Two nylon cranks on either side of a toy gearbox must turn as one, exactly half a turn apart. This shaft joins them; each toy has two, so 200,000 a year are needed.

- The cranks have blind sockets, moulded to suit whatever section you choose. Their floors are 26 apart, and the shaft sits 6.8 deep in one and 5.8 in the other.
- The section must fit in a 4 mm circle, as one hub is only 5.6 across.
- The shaft bottoms in both sockets and so sets the cranks' end play: 0.3 at 26.0. Keep it between 0.1 and 0.5.
- Torque: 80 mN m in use, 330 when a child forces a foot.
- The cranks are pushed on by hand press and run in their own bearings.

A round shaft would need flats or a knurl to hold the angle. Drawn hexagon bar carries torque by its shape as delivered, and half a turn is a whole number of its 60-degree steps. So the shaft is only sawn and tumbled, from free-cutting steel.

Three across flats is 3.46 over the corners and fits the 4 mm circle. At 330 mN m the torsion is 330/(0.189 x 3³), about 65 MPa, which is low for steel.

The length does the precise work. At 26 ± 0.15 the end play stays between 0.15 and 0.45, inside the range asked for. Each piece is therefore cut against a stop and gauged. The ends are plain, since the sockets hold the shaft from both sides.

The model, in CadQuery:

```python
"""Crankshaft."""

import cadquery as cq

HEX, SHAFT_LENGTH = 3, 26  # crankshaft, across flats; it bottoms in both cranks

# With a flat toward +x.
shaft = (
    cq.Workplane("XY")
    .polygon(6, HEX, circumscribed=True)
    .extrude(SHAFT_LENGTH / 2, both=True)
)

result = shaft
```
